An actuator's guide block carries two 10 mm shafts that slide 200 mm, and it is also the foot by which the whole 2.85 kg unit is mounted. Take the rod axis and the block's front face as datum. The shafts lie 40 mm to each side at axis height. Each runs in two ball bushings of 10 x 19 x 29 mm with a 22 mm spacer sleeve between, and the front bushing takes 57 N. The actuator's body, 44 mm wide, stands on two feet 24 mm below the axis, with M5 threads 29 mm apart at 17.5 and 67 mm and 4 mm pins 29 mm apart at 42 mm. The station's bed lies 30.8 mm below the axis and has four points on 54 x 70 mm, the first pair 7.5 mm back, used with M5 screws from above or M6 from below. The station leaves 115 mm of width. We need 4,000 a year.

The section is a U round the body, so it is extruded in 6063-T6, with a 44.6 mm channel that leaves 0.3 mm a side. Bosses of 11.5 mm radius leave 2 mm of metal outside the 19 mm bushing seats, and a void under each boss saves weight. Only beside the bed's four holes, 13 mm from the shafts' axes, is the wall of the seats down to 0.8 mm. The bushing loads it little: 57 N over a seat of 19 x 29 mm is 0.1 N/mm². M5 screws from above load it far more, as their clamping force runs down past the seat. At 5 N m that is about 5 kN each. Between channel and seat there are 8.2 mm of metal; over the 8.5 mm width of the screw's head and less the hole, that makes 47 mm² and 107 N/mm², where 6063-T6 yields at about 170. The shafts are slid by hand once the screws are tight, to see that the seats are not pinched.

The bushings load from the rear against a 2 mm front wall with 11 mm shaft holes. Bushings and spacer add up to 80 mm, so the retaining ring's groove starts at 82 mm and the block is 84.5 mm long. Seats and shaft holes are cut in one set-up, which keeps them in line.

The bed's holes are 5.4 mm right through for M5 screws. From below they are tapped M6, at only 55% of the thread's depth, so the thread runs 12 mm. The base is relieved by 0.5 mm over its middle 42 mm and stands on two strips. Body bolts seat 3.6 mm above the bed, which is 3.1 mm deep in a floor that the relief leaves 6.3 mm thick. Their button heads are 2.75 mm high and stay 0.85 mm clear of the bed.

The part in build123d (millimetres):

```python
"""Guide block. The origin is on the rod axis at the front face, with z toward the rear and y up.

Names that end in _X are places along the stroke, so they are measured along z here; AXIS_Z is the axis's height over the bed.
"""

from build123d import *

AXIS_Z = 30.8
CLEARANCE = {2: 2.4, 3: 3.4, 5: 5.5, 6: 6.6, 8: 9}
PIN_PRESS_D = 3.98
FOOT_DROP = 24
FOOT_PITCH = 29
FOOT_BOLT_X = (17.5, 67)
FOOT_PIN_X = 42
BLOCK_L, BLOCK_W, BLOCK_TOP, BLOCK_GAP = 84.5, 85, 9.5, 44.6
GUIDE_PITCH, GUIDE_BOSS_R, GUIDE_BLEND_R = 80, 11.5, 7
VOID_FROM, VOID_TO, VOID_FLOOR, VOID_ROOF_R, VOID_CORNER_R = 31.2, 37.7, 3.7, 12.2, 1.5
BASE_RELIEF = (42, 0.5)
MOUNT_PITCH, MOUNT_X, MOUNT_D = 54, (7.5, 77.5), 5.4  # right through, for M5 screws from above
MOUNT_TAP = 12  # M6 from below in the same holes: 55% of the thread's depth, made up for by two diameters of length
FOOT_CBORE = (10, 3.6)
SHAFT_HOLE_D, EXTRUDED_HOLE_D, BLOCK_WALL = 11, 9.5, 2
BUSHING_D = 19
BUSHING_L = 29
SPACER_L = 22
GUIDE_RING_GROOVE = (20, 1.1)  # DIN 472, bore 19
GUIDE_RING_X = BLOCK_WALL + 2 * BUSHING_L + SPACER_L


def half_section(outside, inside=None):
    """Half of a round piece in the XZ plane, between two contours."""
    inside = inside or [(0, outside[0][1]), (0, outside[-1][1])]
    return Face(Wire.make_polygon([(d / 2, 0, z) for d, z in outside + inside[::-1]]))


def band(d0, d1, z, width):
    """The section of a groove or a plain ring."""
    return half_section([(d1, z), (d1, z + width)], [(d0, z), (d0, z + width)])


def near(shapes, *spots):
    """The vertex nearest to each spot, and to its mirror image across the middle."""
    return [shapes.sort_by_distance((side * x, y, 0))[0] for x, y in spots for side in (-1, 1)]


DOWNWARD = (90, 0, 0)
GUIDES = [(side * GUIDE_PITCH / 2, 0) for side in (-1, 1)]
FOOT_BOLTS = [(side * FOOT_PITCH / 2, z) for side in (-1, 1) for z in FOOT_BOLT_X]
FOOT_PINS = [(side * FOOT_PITCH / 2, FOOT_PIN_X) for side in (-1, 1)]
MOUNTS = [(side * MOUNT_PITCH / 2, z) for side in (-1, 1) for z in MOUNT_X]


def block_section():
    """The guide block's extruded U-section."""
    with BuildSketch() as section:
        with Locations((0, -AXIS_Z)):
            Rectangle(BLOCK_W, AXIS_Z + BLOCK_TOP, align=(Align.CENTER, Align.MIN))
        with Locations(GUIDES):
            Circle(GUIDE_BOSS_R)
        fillet(near(section.vertices(), (BLOCK_W / 2, -GUIDE_BOSS_R)), GUIDE_BLEND_R)
        with Locations((0, -FOOT_DROP)):
            Rectangle(BLOCK_GAP, BLOCK_W, align=(Align.CENTER, Align.MIN), mode=Mode.SUBTRACT)
        fillet(near(section.vertices(), (BLOCK_GAP / 2, -FOOT_DROP)), 2)
        with Locations((0, -AXIS_Z)):
            Trapezoid(*BASE_RELIEF, 45, align=(Align.CENTER, Align.MIN), mode=Mode.SUBTRACT)
        fillet(near(section.vertices(), (BLOCK_W / 2, -AXIS_Z), (BLOCK_GAP / 2, BLOCK_TOP)), 0.4)
        with BuildSketch(mode=Mode.SUBTRACT) as voids:
            with Locations([(side * (VOID_FROM + VOID_TO) / 2, VOID_FLOOR - AXIS_Z) for side in (-1, 1)]):
                Rectangle(VOID_TO - VOID_FROM, AXIS_Z - VOID_FLOOR, align=(Align.CENTER, Align.MIN))
            with Locations(GUIDES):
                Circle(VOID_ROOF_R, mode=Mode.SUBTRACT)
            fillet(near(voids.vertices(), (VOID_TO, -VOID_ROOF_R)), 2 * VOID_CORNER_R)
            fillet(near(voids.vertices(), (VOID_FROM, -AXIS_Z), (VOID_TO, -AXIS_Z), (VOID_FROM, 0)), VOID_CORNER_R)
        with Locations(GUIDES):
            Circle(EXTRUDED_HOLE_D / 2, mode=Mode.SUBTRACT)
    return section.sketch


section = block_section()
with BuildPart() as seat:
    revolve(half_section([(SHAFT_HOLE_D, 0), (SHAFT_HOLE_D, BLOCK_WALL), (BUSHING_D, BLOCK_WALL), (BUSHING_D, BLOCK_L - 0.3), (BUSHING_D + 0.6, BLOCK_L)]))
    revolve(band(SHAFT_HOLE_D, GUIDE_RING_GROOVE[0], GUIDE_RING_X, GUIDE_RING_GROOVE[1]))
with BuildPart() as block:
    extrude(section, BLOCK_L)
    with Locations(GUIDES):
        add(seat.part, mode=Mode.SUBTRACT)
    with Locations([Location((x, -AXIS_Z, z), DOWNWARD) for x, z in MOUNTS]):
        CounterBoreHole(MOUNT_D / 2, 6 / 2, MOUNT_TAP)
    with Locations([Location((x, -AXIS_Z, z), DOWNWARD) for x, z in FOOT_BOLTS]):
        CounterBoreHole(CLEARANCE[5] / 2, FOOT_CBORE[0] / 2, FOOT_CBORE[1])
    with Locations([Location((x, -AXIS_Z, z), DOWNWARD) for x, z in FOOT_PINS]):
        Hole(PIN_PRESS_D / 2)

result = block.part
```
